A welding robot carries its wire spool on the side of its turning column, and this piece connects the two. The column offers an upright pad with four M8 threads in a level row, 20 mm apart; measure from the middle of that row. The spool's spindle, with an M16 end, stands square to the pad's plane 105 mm back and 237 mm up. Spool, hub and covers weigh 13 kg, centred about 67 mm out from the plane of the mounting, and the column's swing can add 1 g sideways. The wire leaves upward through a guide with an M10 shank, whose axis is 205 mm back and 64 mm out and whose seat is 402 mm up. A cover over the spindle's rear end needs two M4 threads, one 13 mm back and 237 mm up, the other 61 mm back and 295 mm up. It is exposed to dust and spatter; 400 are needed yearly.

The spindle stands square to the pad's plane, so a flat plate joins them. Only the wire guide needs a level face, and one bent tab provides it. That makes this a laser-cut blank with a single bend.

The row of screws is the weakest place. Weight and sideways swing together give 128 N × (237 + 67) mm = 39 N m. The plate's own 2.9 kg, centred about 218 mm up and 5 mm out, add 29 N × (218 + 5) mm = 6 N m, which makes 45 N m. Between the holes, 54 mm of the 90 mm width remain, and at 6 mm thickness the stress is 45,000 / (54 × 6² / 6) = 139 MPa. S355 takes that with a factor of about 2.5.

From the pad the plate widens toward the spindle, then runs up and back to the tab. The tab is 36 mm wide and bent to a 14 mm inside radius. The spindle's hole is 16.5 mm. The M4 threads are tapped straight into the plate, which saves nuts behind the spool, and powder coating protects it.

CAD program (build123d, mm):

```python
"""Spool plate. x points forward, y out from the pad and z up; the row of screws has its middle on the pad at (0, 116, 278)."""

from collections import namedtuple
from build123d import *

X, Y, Z = Vector(1, 0, 0), Vector(0, 1, 0), Vector(0, 0, 1)
CUT = Mode.SUBTRACT
Screws = namedtuple("Screws", "place spots d length grip sink pitch", defaults=(0, 0, None))  # heads bear on the place; the thread starts grip below
Flat = namedtuple("Flat", "place width height over")  # a milled face, from that height


def at(x=0, y=0, z=0, way=Z, turn=0):
    """A place whose z points that way."""
    return Plane((x, y, z), x_dir=Y if abs(way.X) > 0.9 else X, z_dir=way).location * Rot(0, 0, turn)


def on(place, feature):
    """A unit's feature, as it lies in the piece that carries the unit at that place."""
    return feature._replace(place=place * feature.place)


def places(screws):
    return [screws.place * Pos(x, y) for x, y in screws.spots]


MIDDLE = [(0, 0)]
PITCH = {3: 0.5, 4: 0.7, 5: 0.8, 6: 1, 8: 1.25, 10: 1.5, 12: 1.75, 16: 2, 20: 2.5}
CLEARANCE = {3: 3.4, 4: 4.5, 5: 5.5, 6: 6.6, 8: 9, 10: 11, 16: 17.5}
COUNTERBORE = {3: 6.5, 4: 8, 5: 10, 6: 11, 8: 15, 10: 18}
SPOOL_PAD = Flat(at(0, 116, 282, Y), 150, 44, 18)
SPOOL_PLATE_T = 6
SPOOL_PLATE_SCREWS = Screws(SPOOL_PAD.place * Pos(0, 4, SPOOL_PLATE_T), [(-30, 0), (-10, 0), (10, 0), (30, 0)], 8, 20, SPOOL_PLATE_T)
SPOOL_X = -105
SPOOL_Z = 515
SPOOL_AT = at(SPOOL_X, SPOOL_PAD.place.position.Y + SPOOL_PLATE_T, SPOOL_Z, Y, 180)  # y up
SPOOL_PLATE = [(-48, 264), (42, 264), (42, 310), (14, 360), (14, 560), (-52, 660), (-233, 660), (-233, 636), (-165, 590), (-165, 440), (-48, 310)]
GUIDE_X, SPOOL_TAB_W, SPOOL_TAB_L, SPOOL_TAB_R, SPOOL_TOP = SPOOL_X - 100, 36, 75, 14, max(z for _, z in SPOOL_PLATE)
LINER_SCREW = Screws(at(GUIDE_X, 180, SPOOL_TOP + SPOOL_TAB_R + SPOOL_PLATE_T), MIDDLE, 10, 11, SPOOL_PLATE_T)  # on the tangent to the wound wire
SPINDLE_HOLE = 16.5
GUARD_D = 28
GUARD_SCREWS = Screws(at(z=-SPOOL_PLATE_T - 4, way=-Z, turn=180), [(92, 0), (44, 58)], 4, 12, 4, GUARD_D - 4)


def outline(points, radius=0, plane=Plane.XY):
    """A sketch through those corners, rounded by radius."""
    if sum(a[0] * b[1] - a[1] * b[0] for a, b in zip(points, points[1:] + points[:1])) < 0:
        points = points[::-1]
    with BuildSketch(plane) as sketch:
        Polygon(*points, align=None)
        if radius:
            fillet(sketch.vertices(), radius)
    return sketch.sketch


def spin(profile, place=Location(), mode=Mode.ADD):
    """Revolves an outline of (radius, z) about the z of a place."""
    revolve(outline(profile, plane=Plane(place * Plane.XZ.location)), Axis(place), mode=mode)


def band(inner, outer, low, high):
    """The outline of a plain ring, by its diameters."""
    return [(inner / 2, low), (outer / 2, low), (outer / 2, high), (inner / 2, high)]


def turned(profile):
    with BuildPart() as piece:
        spin(profile)
    return piece.part


def sink(profile, screws):
    """Cuts a round hole of that outline at each spot."""
    hole = turned(profile)
    with Locations(*places(screws)):
        add(hole, mode=CUT)


def drilled(place, spots, d, depth):
    sink(band(0, d, -depth, 0), Screws(place, spots, d, depth))


def pitch_of(screws):
    return screws.pitch or PITCH[screws.d]


def thread_end(screws):
    """How far below the heads a blind thread ends."""
    return screws.length + 1.5 * pitch_of(screws)


def cleared(*sets):
    """Clearance holes, with their counterbores."""
    for s in sets:
        r, wide = CLEARANCE[s.d] / 2, COUNTERBORE[s.d] / 2
        top = [(wide, 0), (wide, s.sink), (0, s.sink)] if s.sink else [(0, 0)]
        sink([(0, -s.grip), (r, -s.grip), (r, 0), *top], s)


def tapped(*sets, through=0):
    """Tapped holes: blind with the drill's point, or through a wall of that thickness."""
    for s in sets:
        core, end = (s.d - pitch_of(s)) / 2, -thread_end(s)
        floor = end - 2 * pitch_of(s)
        blind = [(0, floor - 0.36 * core), (core, floor), (core, end), (s.d / 2, end), (s.d / 2, -s.grip), (0, -s.grip)]
        sink(band(0, s.d, -s.grip - through, -s.grip) if through else blind, s)


def bent_leg(plane, thickness, radius, reach, width):
    """A bend from an upright sheet (x 0 to -thickness, up to y = 0) into a level leg that runs toward +x."""
    with BuildSketch(plane) as side:
        with Locations((radius, 0)):
            Circle(radius + thickness)
            Circle(radius, mode=CUT)
            Rectangle(2 * radius + thickness, 2 * radius + thickness, align=(Align.MAX, Align.MIN), mode=Mode.INTERSECT)
        with Locations((radius, radius)):
            Rectangle(reach - radius, thickness, align=(Align.MIN, Align.MIN))
    extrude(side.sketch, width)


y = SPOOL_PAD.place.position.Y
with BuildPart() as plate:
    extrude(outline(SPOOL_PLATE, 10, Plane.XZ.offset(-y)), -SPOOL_PLATE_T)
    bent_leg(Plane(at(GUIDE_X - SPOOL_TAB_W / 2, y + SPOOL_PLATE_T, SPOOL_TOP, X)), SPOOL_PLATE_T, SPOOL_TAB_R, SPOOL_TAB_L, SPOOL_TAB_W)
    cleared(SPOOL_PLATE_SCREWS, LINER_SCREW)
    drilled(SPOOL_AT, MIDDLE, SPINDLE_HOLE, SPOOL_PLATE_T)
    tapped(on(SPOOL_AT, GUARD_SCREWS), through=SPOOL_PLATE_T)

result = plate.part
```
